Inside a motor's rear housing, two snap-in connectors join the winding's leads to those from outside. They need a support across the axis. Origin: the motor's axis; x points outward through the support's middle.

- Two ledges with M3 threads, 41 mm from the axis, at ±40°.
- Housing wall: 45.5 mm radius. Resolver and its mounts: keep beyond x 22.
- Power connector at (34.5, 6): body 6.4 × 13.8 mm, long side along y, with a 1.5 mm snap ear at each end.
- Sensor connector at (33.5, −12): body 5.8 × 7.4 mm, same ears.
- The ears snap over 1.2 to 1.3 mm.
- Plugging in pushes with about 20 N.
- Leads touch the edges and shake with the machine; up to 100 °C.
- 4,000 a year.

A flat plate does the job, and 4,000 a year of a simple outline suits laser cutting without a die. Galvanised DX51D needs no further coat. At 1.2 mm it fits the connectors' ears.

The outline is a piece of a circle of 44.8 mm radius, 0.7 mm clear of the wall, cut straight at x 27 and 61 mm wide. That covers both ledges and stays 5 mm off the resolver's limit.

The openings are 6.6 × 17 and 6 × 10.6 mm: each connector with its ears and 0.1 mm of play all round. The larger one leaves 10.8 mm of plate beside its middle. A 20 N push there, between screws 53 mm apart, bends it with about 250 Nmm / 2.6 mm³ = 96 MPa, which the steel bears.

Laser edges are sharp enough to wear through a lead, so the plates are tumbled after cutting.

The part in CadQuery (millimetres):

```python
"""Plug plate."""

from math import cos, radians, sin, sqrt
import cadquery as cq


def polar(radius, angle):
    return radius * cos(radians(angle)), radius * sin(radians(angle))


CLEARANCE = {3: 3.4, 4: 4.5, 5: 5.5}
PLUG_PLATE_T = 1.2
PLUG_PLATE = (27, 44.8, 61)
LEDGE_R, LEDGE_ANGLES = 41, (-40, 40)
PHASE_XY = (34.5, 6)
PHASE_HEADER = (6.4, 13.8, 10.8)
SENSOR_XY = (33.5, -12)
SENSOR_HEADER = (5.8, 7.4, 5)
HEADER_EAR = 1.5
HEADER_PLAY = 0.1


def segment(inner, radius, width, corner, thickness):
    """The part of a circle beyond x = inner, cut to a width."""
    y = width / 2
    x = sqrt(radius**2 - y**2)
    return (
        cq.Workplane("XY")
        .moveTo(inner, -y)
        .lineTo(x, -y)
        .threePointArc((radius, 0), (x, y))
        .lineTo(inner, y)
        .close()
        .extrude(thickness)
        .edges("|Z")
        .fillet(corner)
    )


plate = segment(*PLUG_PLATE, 2, PLUG_PLATE_T)
for xy, (thick, wide, _) in ((PHASE_XY, PHASE_HEADER), (SENSOR_XY, SENSOR_HEADER)):
    plate = plate.cut(
        cq.Workplane("XY")
        .center(*xy)
        .rect(thick + 2 * HEADER_PLAY, wide + 2 * (HEADER_EAR + HEADER_PLAY))
        .extrude(PLUG_PLATE_T)
    )
plate = plate.cut(
    cq.Workplane("XY")
    .pushPoints([polar(LEDGE_R, angle) for angle in LEDGE_ANGLES])
    .circle(CLEARANCE[3] / 2)
    .extrude(PLUG_PLATE_T)
)

result = plate
```
